Two ball bearings, 12 x 28 x 8 mm, carry the 12 mm shaft of a drone motor. Their inner rings must be held 19 mm apart, the same distance as the outer rings, by a piece that turns with the shaft at up to 4,000 rpm. A screw in the shaft's end clamps rings and spacer together with at most 6 kN. The inner rings measure 17.1 mm across at their faces, with the seals just outside that, and a fixed sleeve of 24.5 mm bore surrounds the space. Each aircraft has six, which makes 1,800 a year.

The clamp force decides the wall here, since the propeller's pull is small beside it. I turn a bush from 6061 bar, 16 mm outside and 12.1 mm inside. Its 0.3 mm chamfers leave end faces from 12.7 to 15.4 mm diameter, or 60 mm2, so 6 kN gives 100 MPa, well under the metal's yield.

At 16 mm it stays inside the 17.1 mm ring face and cannot rub a seal. The bore has 0.1 mm of play on the shaft: the bearings centre the shaft, so the spacer needs no fit, only square ends. Its 19 mm length is held to match the spacing of the outer rings, because a short one would squeeze the bearings against each other when the screw is tightened.

The part in OpenSCAD (millimetres):

```openscad
// Inner spacer.

$fn = 96;

BEARING_GAP = 19;
SLEEVE_D = 16;
SLEEVE_BORE = 12.1;

module bush(outside, bore, length, edge = 0.3) {
    rotate_extrude()
        polygon([
            [bore / 2, edge],
            [bore / 2 + edge, 0],
            [outside / 2 - edge, 0],
            [outside / 2, edge],
            [outside / 2, length - edge],
            [outside / 2 - edge, length],
            [bore / 2 + edge, length],
            [bore / 2, length - edge]
        ]);
}

bush(SLEEVE_D, SLEEVE_BORE, BEARING_GAP);
```
